Eight drum pads press a 0.1 mm printed film on to bare electrodes on a circuit board. We need the layer between film and board that keeps them apart until a pad is struck, and lets them meet under a light tap.

Take the middle of the pad field as datum. Electrodes are 24 mm square, centred on x=±17.75, y=±17.5 and ±52.5. The pads' bosses are the same size, with 3 mm corner radii. A lamp stands on the board at the middle of each. Posts 5.8 mm across pass at (0,±35), (-35.25,0) and (36.25,0). Between and around the pads, ribs 1.2 mm wide clamp the stack, the outermost centred on x=±34.65 and y=±69.4. The space is free from x=-36 to 39 and to y=±70.5.

A blow of up to 50 N goes straight down through the electrode area. The layer must stay put for years in a dry room. 200,000 are needed annually.

The gap decides how light a tap registers, so the layer is as thin as the film itself: 0.1 mm self-adhesive PET, cut on a steel-rule die. The adhesive holds it to the printed film, and the two go in as one.

Each pad gets a window 28.4 mm square. That leaves 2.2 mm round the boss in which the film can bend down those 0.1 mm. The electrode's square corners come within 1.0 mm of the window's rounded ones, but the boss doesn't press there. It also clears the lamp, and the blow passes to the board without loading the spacer.

Strips 6.6 and 7.1 mm wide remain between the windows, enough for adhesive and for the clamping ribs. The tight spots are at the posts. Where four windows meet, square corners would leave 1.6 mm of film round the 6.4 mm holes; 5 mm corner radii leave 3.7 mm. The other two posts pass through notches in the long edges; at the tighter one, square corners would leave 1.5 mm, and the radii leave 3.5 mm.

CAD program (CadQuery, mm):

```python
"""Sensor spacer."""

import cadquery as cq

FIT = 0.3
BOSS_D = 5.8
END_SCREW_Y = 152.5
CASE_SCREWS = [(x, y, -13) for x in (101.5, 173) for y in (-END_SCREW_Y, -36, 37.5, END_SCREW_Y)]
CASE_SCREWS += [(16, y, -11) for y in (-END_SCREW_Y, END_SCREW_Y)]
MAIN_SCREWS = [(120.2, -60.5), (120.2, -121.5), (146, -121.5), (170, -60.5), (136.75, 2.5), (136.75, 72.5), (128.75, 130)]
FILM_T = 0.1
PAD_PITCH = 35
PAD_ROWS = (119, 154.5)
PADS = [(x, 90 - i * PAD_PITCH) for x in PAD_ROWS for i in range(4)]
PAD_MID = (136.75, 37.5)
PAD_MAT = (71, 139.6)
SPACER_WINDOW = 28.4
PAD_CELLS = [(x - PAD_MID[0], y - PAD_MID[1]) for x, y in PADS]


def boss_clearances(origin=(0, 0)):
    return [(x - origin[0], y - origin[1]) for x, y, *_ in CASE_SCREWS + MAIN_SCREWS]


def pad_sheet():
    bosses = (
        cq.Workplane("XY")
        .pushPoints(boss_clearances(PAD_MID))
        .circle(BOSS_D / 2 + FIT)
        .extrude(FILM_T)
    )
    return cq.Workplane("XY").rect(*PAD_MAT).extrude(FILM_T).edges("|Z").fillet(1).cut(bosses)


windows = (
    cq.Workplane("XY")
    .pushPoints(PAD_CELLS)
    .rect(SPACER_WINDOW, SPACER_WINDOW)
    .extrude(FILM_T)
    .edges("|Z")
    .fillet(5)
)

result = pad_sheet().cut(windows)
```
